- Fixed axle for a plastic roller that tensions a drive chain.
- Roller: bore 25 mm, 47.6 mm long; a recess 32 mm across and 3.2 mm deep at the end away from the plate. It slides on from the plate end and must not come off.
- Mounting: a steel plate, 6.35 or 12.7 mm thick, with a slot 9 mm wide. One M8 x 25 screw, class 12.9, with a 1.6 mm washer comes through from the other side, and the pin must hold anywhere along the slot.
- Load: up to 1.9 kN along the slot, 34 mm from the plate.
- The roller turns at about 280 rpm. Dry store.
- Make 1,500 a year.

Friction alone keeps this pin in place along its slot. An M8 screw of class 12.9 clamps with about 25 kN, which at a friction of 0.12 holds 3 kN against 1.9 kN.

The pin must not tip either: 1.9 kN × 34 mm = 65 N m. A thin pin would have little face left beside a 9 mm slot. At 24.8 mm the face bears 11 mm from the middle, good for about 275 N m. The size also leaves the roller 0.2 mm of play.

It is turned from C45 in one clamping, with a head 31 mm across and 3 mm thick that sits in the roller's recess. The body is 48 mm long, so the roller keeps 0.4 mm of end play. The M8 thread is 20 mm deep because the screw enters 17 mm behind the thinner plate.

The part in FreeCAD (millimetres):

```python
"""Slipper pin."""

import math
import FreeCAD as App
import Part
from FreeCAD import Vector

SLIPPER_L = 51
SLIPPER_BORE = 25
SLIPPER_HEAD = (31, 3)
SLIPPER_PLAY = 0.2
PITCH = {3: 0.5, 4: 0.7, 5: 0.8, 6: 1, 8: 1.25, 10: 1.5, 12: 1.75}
CORE = {3: 2.5, 4: 3.3, 5: 4.2, 6: 5, 8: 6.8, 10: 8.5, 12: 10.2}
LEAD = 0.5  # lead-in chamfer


def broken(points):
    """An outline in which a third number chamfers that corner."""
    out = []
    for before, (x, y, *cut), after in zip(points[-1:] + points, points, points[1:] + points[:1]):
        for other in (before, after) if cut else ():
            share = cut[0] / math.dist((x, y), other[:2])
            out.append((x + (other[0] - x) * share, y + (other[1] - y) * share))
        out += [] if cut else [(x, y)]
    return out


def half_section(points):
    """The sketch of a turned piece about Z, from diameters and heights."""
    section = [Vector(x, 0, z) for x, z in broken([(d / 2, *rest) for d, *rest in points])]
    return Part.Face(Part.makePolygon(section + section[:1]))


def bored(shape, places, d, depth, bore, deep):
    """Counterbored holes that run down from their places."""
    for x, y in places:
        shape = shape.cut(Part.makeCylinder(d / 2, depth, Vector(x, y, -depth)))
        shape = shape.cut(Part.makeCylinder(bore / 2, deep, Vector(x, y, -deep)))
    return shape


def tap_drill_depth(m, depth):
    return depth + 3 * PITCH[m]


def tapped(shape, places, m, depth):
    """Blind threads that run down from their places."""
    return bored(shape, places, CORE[m], tap_drill_depth(m, depth), m, depth)


def stepped(seats, lead=1):
    """The section of a shaft from (diameter, top, bottom) of each length, listed downward, with a lead-in at each end."""
    points = [(d, z) for d, *ends in seats for z in ends]
    return [(0, points[0][1]), (*points[0], lead), *points[1:-1], (*points[-1], lead), (0, points[-1][1])]


SLIPPER_NECK, SLIPPER_THREAD = SLIPPER_L - SLIPPER_HEAD[1], 20
SLIPPER_PIN_SECTION = stepped([(SLIPPER_BORE - SLIPPER_PLAY, 0, -SLIPPER_NECK), (SLIPPER_HEAD[0], -SLIPPER_NECK, -SLIPPER_L)], LEAD)

pin = half_section(SLIPPER_PIN_SECTION).revolve(Vector(0, 0, 0), Vector(0, 0, 1), 360)
pin = tapped(pin, [(0, 0)], 8, SLIPPER_THREAD)

result = pin
Part.show(result)
```
